This plate closes the rear half of a field robot's belly and is the floor for its electronics.

Datum: robot's middle, x right, y forward.
- It lies on a steel frame with M6 threads: five a side at x ±232, y -420 to -107; five each at y -423 and -101, x -160 to 160. A saddle plate begins at y -85.
- M4 screws from above hold: four motor drives at x ±200, y -427, -303, -267 and -143; computer at x -82 and 122, y -303; winch drive at x 53 and 157, y -160; safety relay at x -152 and 12, y -135; equipment rack at x ±162, y -407 and -199.
- A sealed lead comes up at x 20, y -165, through a 20 mm hole.

The frame's twist loads its edges with 6.6 N/mm of shear. Drives shed heat downward. Two a year.

Closing the belly means passing shear through the edges. Twenty M6 screws at about 80 mm pitch take 6.6 x 80 = 530 N each. They are countersunk, because a conical head centres itself and leaves no play for the twist to use up.

The head of an M6 needs 3.7 mm of depth, so 5 mm is about the thinnest plate that still holds it. The same 5 mm gives the eighteen M4 threads seven turns, enough for light boxes, and saves nuts that nobody could reach once the deck is down.

Aluminium 5052 spreads the drives' heat and weighs 2.5 kg where steel would weigh over 7. The outline is a plain rectangle, 490 x 383 mm, ending 2 mm short of the saddle. It is laser cut, tapped and countersunk, its edges broken, then powder coated.

CAD program (CadQuery, mm):

```python
"""Rear deck."""

import math
import cadquery as cq

CLEAR = {3: 3.4, 4: 4.5, 5: 5.5, 6: 6.6, 8: 9, 10: 11, 12: 13.5}


def ring(pcd, count, start=0):
    return [(pcd / 2 * math.cos(a), pcd / 2 * math.sin(a)) for a in (math.radians(start + 360 * k / count) for k in range(count))]


def grid(dx, dy, x=0, y=0):
    return [(x + a * dx / 2, y + b * dy / 2) for a in (-1, 1) for b in (-1, 1)]


DECK_HALF = 245
BAY = 440
BULKHEAD_T = 5
DECK_T = 5
DECK_SCREW_X = 232
REAR_DECK = (-470, -87)
DECK_SCREWS = 5
CROSS_W = 24
CROSS_PITCH = 80
LEDGE_W = 36
LEDGE_LAP = 6
LEDGE_EDGE = 14
LEAD_D = 20
RACK_Y = -303
RACK_BOLTS = grid(324, 208)
TAB = 14
DRIVE = (110, 32, 85)
DRIVE_X = 200
REAR_DRIVES = (-365, -205)
REAR_UNITS = {"Servo drive": (DRIVE, [(s * DRIVE_X, y, 90) for s in (-1, 1) for y in REAR_DRIVES]),
              "Computer": ((190, 150, 70), [(20, RACK_Y, 0)]),
              "Winch drive": ((90, 50, 35), [(105, -160, 0)]),
              "Safety relay": ((150, 24, 80), [(-70, -135, 0)])}
REAR_LOOMS = [(20, -165)]
ARM_Y = 25
SADDLE_W = 220


def unit_bolts(units):
    """The two screws of each bought box on a plate."""
    return [(x + u, y + v) for size, spots in units.values() for x, y, turn in spots for u, v in ring(size[0] + TAB, 2, turn)]


def deck_bolts(ys):
    """The screws along a deck's two sides."""
    first, last = max(ys[0], -BAY) + 20, ys[1] - 20
    return [(s * DECK_SCREW_X, first + (last - first) * k / (DECK_SCREWS - 1)) for s in (-1, 1) for k in range(DECK_SCREWS)]


def cross_bolts(y):
    return [(CROSS_PITCH * (k - DECK_SCREWS // 2), y) for k in range(DECK_SCREWS)]


CROSS_Y, LEDGE_Y = BAY - BULKHEAD_T - CROSS_W / 2, SADDLE_W / 2 - LEDGE_LAP + LEDGE_W - LEDGE_EDGE


def deck_screws(ys):
    s = math.copysign(1, ys[0])
    return deck_bolts(ys) + cross_bolts(s * CROSS_Y) + cross_bolts(ARM_Y + s * LEDGE_Y)


ys = REAR_DECK
threads = unit_bolts(REAR_UNITS) + [(x, RACK_Y + y) for x, y in RACK_BOLTS]

result = (
    cq.Workplane("XY")
    .moveTo(0, (ys[0] + ys[1]) / 2)
    .rect(2 * DECK_HALF, ys[1] - ys[0])
    .extrude(DECK_T)
    .edges("|Z")
    .fillet(6)
    .faces(">Z")
    .workplane(origin=(0, 0, DECK_T))
    .pushPoints(deck_screws(ys))
    .cskHole(CLEAR[6], 2 * 1.12 * 6, 90)
    .pushPoints(threads)
    .hole(4)
    .pushPoints(REAR_LOOMS)
    .hole(LEAD_D)
)
```
